A vacuum gate hangs on a single stem; the carrier spreads the stem's push to two places on the gate. Heights are from the stem's end, on its axis.

- Stem: 28 mm diameter, with flats 25 apart front and back, joined to the carrier for life without a crevice.
- Gate: 366 x 65 x 18 mm, its lower edge 12.5 up and its back 2 behind the axis. Shims, 0.5 nominal and 20 mm wide, lie behind it at ±94.
- Four M6 screws with spring washers, 7.6 mm high together, enter the gate from behind at ±94, heights 34 and 56.
- Fully lowered, a fixed plate with a 40 mm hole has its top 0.5 above the stem's end.
- Room: 214 mm long, 13 behind the axis.

The seat pushes back with up to 3.8 kN, 45 mm up. The part works in vacuum with traces of chlorine and hydrogen bromide, at 100 °C, and nothing may rub. Quantity: 300 a year.

Load and corrosion together point to 17-4PH, milled and electropolished, with the gate's bed finished after welding.

A 2.5 mm stub with the stem's own section takes a butt weld, out of the corner and with a 2 mm radius above it. It also holds the ledge 2 mm above the fixed plate when lowered. The stub sees 3,800 x 45 / 2,063 = 83 MPa.

Above it is an L-section 208 mm long: a ledge 10 mm high and 25 mm wide, and a back 10 mm thick and 62 mm high. The ledge's middle is cut 0.5 mm lower, so the gate's edge stands only on the two ends and doesn't rub where the carrier bends most.

The back's face lies 2.5 mm behind the axis, which leaves the nominal shim's 0.5 mm. The screw heads and washers sink 7.6 mm, flush with the back, and 2.4 mm of metal remains under them.

The part in FreeCAD (millimetres):

```python
"""Carrier. The gate stands on the ledge's ends only, so nothing rubs as the carrier springs.

The ledge's underside lies on z = 0, 2.5 above the stem's end, and +y points to the back.
"""

import math

import FreeCAD as App
import Part
from FreeCAD import Vector

CLEAR = {3: 3.4, 4: 4.5, 5: 5.5, 6: 6.6, 8: 9}
COUNTERBORE = {4: 8, 6: 11}


def four(x, y):
    return [(x, y), (-x, y), (-x, -y), (x, -y)]


GATE_H = 65
GATE_T = 18
GATE_Y = -16
SHIM_X = 94
SHIM_W = 20
SHIM_T = 0.5
SHIM_SCREW = 11
GATE_SCREWS = four(SHIM_X, SHIM_SCREW)
GATE_SINK = 7.6
CARRIER_L, CARRIER_W, LEDGE_H, CARRIER_Z, STUB_H, STUB_R = 208, 25, 10, 386, 2.5, 2
CARRIER_H, LEDGE_RELIEF = 62, (2 * SHIM_X - SHIM_W, 0.5, 8)  # length, depth and end radius
GATE_Z = CARRIER_Z + LEDGE_H + GATE_H / 2
BED_Y = GATE_Y + GATE_T + SHIM_T
STEM_D = 28


def block(xs, ys, zs):
    return Part.makeBox(xs[1] - xs[0], ys[1] - ys[0], zs[1] - zs[0], Vector(xs[0], ys[0], zs[0]))


BACK = Vector(0, 1, 0)

ends, side, (long, deep, r) = (-CARRIER_L / 2, CARRIER_L / 2), CARRIER_W / 2, LEDGE_RELIEF

# Stub with a hollow fillet up to the ledge, trimmed to the carrier's width
stem_r = STEM_D / 2
flare_r = stem_r + STUB_R
bend = STUB_R * math.sqrt(0.5)
foot = Vector(0, 0, -STUB_H)
rim = Vector(0, stem_r, -STUB_H)
flare_start = Vector(0, stem_r, -STUB_R)
flare_mid = Vector(0, flare_r - bend, -STUB_R + bend)
flare_end = Vector(0, flare_r, 0)
top = Vector(0, 0, 0)
profile = Part.Wire([
    Part.LineSegment(foot, rim).toShape(),
    Part.LineSegment(rim, flare_start).toShape(),
    Part.Arc(flare_start, flare_mid, flare_end).toShape(),
    Part.LineSegment(flare_end, top).toShape(),
    Part.LineSegment(top, foot).toShape(),
])
stub = Part.Face(profile).revolve(Vector(0, 0, 0), Vector(0, 0, 1), 360)
stub = stub.common(block(ends, (-side, side), (-STUB_H, 0)))

# Ledge, relieved between its ends
low = LEDGE_H - deep
mid = low + r
high = low + 2 * r
x = long / 2
slot = Part.Wire([
    Part.LineSegment(Vector(-x, -side, low), Vector(x, -side, low)).toShape(),
    Part.Arc(Vector(x, -side, low), Vector(x + r, -side, mid), Vector(x, -side, high)).toShape(),
    Part.LineSegment(Vector(x, -side, high), Vector(-x, -side, high)).toShape(),
    Part.Arc(Vector(-x, -side, high), Vector(-x - r, -side, mid), Vector(-x, -side, low)).toShape(),
])
relief = Part.Face(slot).extrude(BACK * CARRIER_W)
ledge = block(ends, (-side, side), (0, LEDGE_H)).cut(relief)

back = block(ends, (BED_Y, side), (0, CARRIER_H))
carrier = ledge.multiFuse([back, stub]).removeSplitter()

# Gate screws, sunk from the back
for x, z in GATE_SCREWS:
    place = Vector(x, side, GATE_Z - CARRIER_Z + z)
    carrier = carrier.cut(Part.makeCylinder(CLEAR[6] / 2, CARRIER_W, place, -BACK))
    carrier = carrier.cut(Part.makeCylinder(COUNTERBORE[6] / 2, GATE_SINK, place, -BACK))

result = carrier
Part.show(result)
```
